- Needed: 300 a year, for the base of a printing robot. A cable tunnel links the room under the open waist to a box of circuit boards; this part keeps dust out of the box.
- Datum: tunnel centreline (y) and the base's floor face (z), in mm.
- Tunnel walls: y ±61.8 at z 6, closing to ±59.2 at the roof, z 105, with 8 mm corners.
- A plate shuts the tunnel from below at z 6.
- A cast boss hangs from the roof to z 68: ±37.9 wide at the roof, ±36.9 at its end, 22 to 24 long.
- Under it sits a closed cable clamp: ±34 wide, z 37 to 68, 15 long. Two M5 screw heads stand 5 below it at y ±27.
- It goes in from below once the cables are clamped. No load.

The clamp already closes round the cables, so only the space between clamp, boss and tunnel is left to fill. Cast walls vary and taper, which suits soft closed-cell foam better than a fitted plate.

The piece is a U, open at the top, cut flat from 12 mm foam. It can therefore be pushed up round the clamp without disturbing a cable. At 12 mm it stays within the clamp's 15 mm length.

It is cut 0.7 to 0.8 mm oversize on each side wall and 0.5 mm at the roof. The slot is 67 mm wide for the 68 mm clamp and 1 mm tight on each side of the boss, so all these edges are squeezed. Two notches, 7.5 mm wide and 5 mm deep, take the screw heads, which are 8.5 mm across and press in the last millimetre. Notches 11 mm wide, running out to the slot's sides, would let dust through: beside each head a hole about 2.3 mm wide and 4 mm high would run right through the foam. The slot's floor stands at z 38 and its two steps under the boss at z 69, each 1 mm past the face that it meets. At z 37 and z 68 the foam would only touch clamp and boss there, and not be squeezed. The bottom edge ends at z 6, where the plate holds it up.

The model, in build123d:

```python
"""Tunnel seal. Fills the tunnel round the base clamp, and so shuts the boards off from the open waist.

Drawn lying flat: x here is the brief's y, y is its z, and the foam's thickness rises along z from 0.
"""

from collections import namedtuple
from build123d import *

Clamp = namedtuple("Clamp", "power signal screws height")
DECK_UNDER = 108
TUNNEL_HALF, TUNNEL_FOAM, REBATE = 76, 12, 6
BASE_CLAMP_LEVEL = 68
BASE_CLAMP = Clamp(23, 15, 27, 15.5)


def outline(corners):
    """A polygon of (u, v) or (u, v, corner radius)."""
    with BuildSketch() as sketch:
        turning = sum(a[0] * b[1] - b[0] * a[1] for a, b in zip(corners, [*corners[1:], corners[0]]))
        Polygon(*[c[:2] for c in (corners if turning > 0 else corners[::-1])], align=None)
        for c in corners:
            if len(c) > 2:
                fillet(sketch.vertices().sort_by_distance((*c[:2], 0))[0], c[2])
    return sketch.sketch


wall, boss, clamp, roof = TUNNEL_HALF - 14, 37, BASE_CLAMP.screws + 6.5, DECK_UNDER - 2.5
squeeze, notch = 1, 7.5  # the foam stands this far past the clamp's underside and the boss's end; each notch is narrower than its M5 head
floor, near, far = BASE_CLAMP_LEVEL - 2 * BASE_CLAMP.height + squeeze, BASE_CLAMP.screws - notch / 2, BASE_CLAMP.screws + notch / 2
half = [(wall + 0.5, REBATE), (wall - 2, roof, 8), (boss, roof), (boss - 1, BASE_CLAMP_LEVEL + squeeze), (clamp, BASE_CLAMP_LEVEL + squeeze), (clamp, floor),
        (far, floor), (far, floor - 5), (near, floor - 5), (near, floor)]
with BuildPart() as seal:
    extrude(outline([*half, *[(-y, *rest) for y, *rest in half[::-1]]]), TUNNEL_FOAM)

result = seal.part
```
